- Drives a pinion shaft in a robot's wrist from an idler gear.
- Idler: module 0.8, 81 teeth, 20 degrees, profile shift −0.3, 8 mm wide, axis 46.4 mm away.
- Shaft: 7.98 mm across for the first 18 mm, then 10 mm. Datum: its free end. A 3 mm cross hole lies 5 mm from the end; the matching coiled pin is 16 mm long.
- The idler's teeth lie 10 to 18 mm from the datum. A fixed plate begins at 19 mm, and another lies 2 mm beyond the shaft's end.
- Round the shaft is a chamber of 33.5 mm bore, open toward the idler.
- Torque up to 1.5 N m, reversing, at up to 3,260 rpm, in oil.
- The wheel must come off for bearing changes.
- 1,500 a year.

The distance between the axes fixes the teeth: 2 x 46.4 / 0.8 = 116, less the idler's 81, leaves 35. A shift of +0.3 balances the idler's −0.3, so the standard distance holds. The wheel is 30.1 mm across and clears the chamber by 1.7 mm.

The teeth are 8 mm wide, like the idler's. A 16 mm hub goes on for 10 mm to the shaft's end, with a 3 mm cross hole 5 mm from it. The hub is as thick as the pin is long, so the pin ends flush. It carries 1.5 N m / 8 mm = 190 N in each shear plane and can be driven out again, which a press fit would make harder.

The tooth force is about 110 N, so wear matters more than strength. Tempered 42CrMo4 is turned, cross drilled and hobbed, and only the teeth are induction hardened. The 8 mm bore is ground afterwards.

CAD program (FreeCAD, mm):

```python
"""J6 wheel. Its toothed face is z = 0; the hub ends at z = 18, level with the shaft's free end."""

import math
import FreeCAD as App
import Part
from FreeCAD import Vector

LEAD_IN = 0.5
BACKLASH = 0.06
J6_WHEEL_TEETH = (0.8, 35, 0, 8, 0.3)  # module, count, z0, z1, shift


def polar(radius, angle):
    return radius * math.cos(math.radians(angle)), radius * math.sin(math.radians(angle))


def tip(teeth):
    module, count, z0, z1, shift = teeth
    return round(module * (count + 2 + 2 * shift), 3)


def revolved(points):
    """The solid of an outline of (diameter, z)."""
    # The outline lies on -X, in the middle of a tooth gap, which keeps the seam off the teeth
    corners = [Vector(-d / 2, 0, z) for d, z in points]
    face = Part.Face(Part.makePolygon(corners + corners[:1]))
    return face.revolve(Vector(0, 0, 0), Vector(0, 0, 1), 360)


def half_gap(module, count, shift, backlash, radius):
    """Half the angle between two involute flanks of 20 degrees at that radius."""
    pressure = math.radians(20)
    pitch = module * count / 2
    there = math.acos(min(pitch * math.cos(pressure) / radius, 1))
    tooth = (module * (math.pi / 2 + 2 * shift * math.tan(pressure)) - backlash) / (2 * pitch) + math.tan(pressure) - pressure - math.tan(there) + there
    return 180 / count - math.degrees(tooth)


def tooth_gaps(teeth):
    """What the hob takes away; a tooth is centred on +X."""
    module, count, z0, z1, shift = teeth
    root, top = module * (count / 2 - 1.25 + shift), tip(teeth) / 2 + 0.1 * module
    radii = [root + (top - root) * (k / 4) ** 1.5 for k in range(5)]
    flanks = [[Vector(*polar(r, 180 / count + side * half_gap(module, count, shift, BACKLASH, r)), z0) for r in radii] for side in (-1, 1)]
    curves = []
    for flank in flanks:
        curve = Part.BSplineCurve()
        curve.interpolate(flank)
        curves.append(curve.toShape())
    peak = Vector(*polar(top + module, 180 / count), z0)
    gap = Part.Wire([
        curves[0],
        Part.LineSegment(flanks[0][-1], peak).toShape(),
        Part.LineSegment(peak, flanks[1][-1]).toShape(),
        curves[1],
        Part.LineSegment(flanks[1][0], flanks[0][0]).toShape(),
    ])
    one = Part.Face(gap).extrude(Vector(0, 0, z1 - z0))
    return [one.rotated(Vector(0, 0, 0), Vector(0, 0, 1), 360 * k / count) for k in range(count)]


def make_j6_wheel():
    d = tip(J6_WHEEL_TEETH)
    outside = [
        (d - 2 * LEAD_IN, 0), (d, LEAD_IN),
        (d, 8 - LEAD_IN), (d - 2 * LEAD_IN, 8),
        (16, 8), (16, 17.7), (15.4, 18),
    ]
    inside = [(8.6, 0), (8, 0.3), (8, 17.7), (8.6, 18)]
    wheel = revolved(outside + inside[::-1])

    # cross pin, reamed through the hub
    wheel = wheel.cut(Part.makeCylinder(1.5, 18, Vector(9, 0, 13), Vector(-1, 0, 0)))

    return wheel.cut(tooth_gaps(J6_WHEEL_TEETH))


result = make_j6_wheel()
Part.show(result)
```
